The upper end of an electric cylinder needs a cap that holds the rod's bush and wiper in line with the barrel.

Datum: the barrel's end face, on the rod's axis.

- Barrel: 56 mm square with R5 corners, Ø45 register 8.5 mm deep, M5 threads on a 42 mm square.
- Rod: Ø24.9.
- Bush: Ø29 × 16 mm, pressed in.
- Wiper: case Ø33 × 5 mm, pressed in from outside, with a soft lip that stands 2 mm higher and needs guarding.
- A rubber bumper, Ø42 with a 26 mm bore, lies against the inner end and needs backing over its face.
- A nut on the rod comes down to 20 mm above the datum.
- In an overrun the piston pushes on the bumper with 4.1 kN. The rod's side force is about 100 N.
- 360 a year.

The bush must line up with the barrel, so its seat and the spigot that enters the barrel are cut in one set-up, from a 6061 block. The outside, with the wiper's recess, follows from the other side.

The bush is 16 mm long and the space above is short, so I let half of it down into an 8 mm spigot. The body is then only 15 mm high. A 2 mm web with a 26 mm throat parts bush and wiper, and gives each a stop.

Round the wiper stands a Ø40 boss, 2 mm high, level with the lip. Its top is 17 mm over the barrel, so the nut stays 3 mm away. The spigot's end, together with the bush's, backs the bumper.

Screw heads sink 5.5 mm into the corners and leave 9.5 mm under them. In an overrun each screw carries about 1 kN. The cap is anodised black.

The model, in build123d:

```python
"""Front cap."""

from build123d import *

LEAD_IN = 0.5       # chamfer on bores, pilots and shaft ends
PILOT_PLAY = 0.05   # comes off each spigot
CLEAR = {3: 3.4, 5: 5.5, 6: 6.6}
M5_SINK = 5.5
BARREL_W = 56
BARREL_R = 5
TIE_SQUARE = 42
REGISTER_D = 45
CAP_H, CAP_EDGE, CAP_SINK_D, CAP_BOSS_D = 15, 1, 9, 40
CAP_SPIGOT = 8
BUSH_OD = 29
BUSH_L = 16
CAP_THROAT = 26
WIPER_D = 33
WIPER_H = 5
WIPER_LIP = 2
UP = (Align.CENTER, Align.CENTER, Align.MIN)
CUT = Mode.SUBTRACT


def disc(d, z0, z1, mode=Mode.ADD):
    """A cylinder from z0 to z1 at each current location."""
    with Locations((0, 0, min(z0, z1))):
        Cylinder(d / 2, abs(z1 - z0), align=UP, mode=mode)


def bore(d, mouth, floor, lead_in=LEAD_IN):
    """A flat-bottomed bore with a lead-in at its mouth."""
    disc(d, mouth, floor, CUT)
    if lead_in:
        with Locations(Location((0, 0, mouth), (180 if floor < mouth else 0, 0, 0))):
            Cone(d / 2 + lead_in, d / 2, lead_in, align=UP, mode=CUT)


def spigot(d, root, tip, lead_in=LEAD_IN):
    """A round spigot with a lead-in at its tip."""
    with Locations(Location((0, 0, root), (180 if tip < root else 0, 0, 0))):
        Cylinder(d / 2, abs(tip - root) - lead_in, align=UP)
        with Locations((0, 0, abs(tip - root) - lead_in)):
            Cone(d / 2, d / 2 - lead_in, lead_in, align=UP)


def tie_screws():
    return GridLocations(TIE_SQUARE, TIE_SQUARE, 2, 2)


with BuildPart() as cap:
    with BuildSketch():
        RectangleRounded(BARREL_W, BARREL_W, BARREL_R)
    extrude(amount=CAP_H)
    chamfer(cap.edges().group_by(Axis.Z)[-1], CAP_EDGE)
    spigot(REGISTER_D - PILOT_PLAY, 0, -CAP_SPIGOT)
    spigot(CAP_BOSS_D, CAP_H, CAP_H + WIPER_LIP)  # guards the wiper's lip
    disc(CAP_THROAT, -CAP_SPIGOT, CAP_H, CUT)
    bore(BUSH_OD, -CAP_SPIGOT, BUSH_L - CAP_SPIGOT)
    bore(WIPER_D, CAP_H + WIPER_LIP, CAP_H - WIPER_H)
    with tie_screws():
        disc(CLEAR[5], 0, CAP_H, CUT)
        disc(CAP_SINK_D, CAP_H - M5_SINK, CAP_H, CUT)

result = cap.part
```
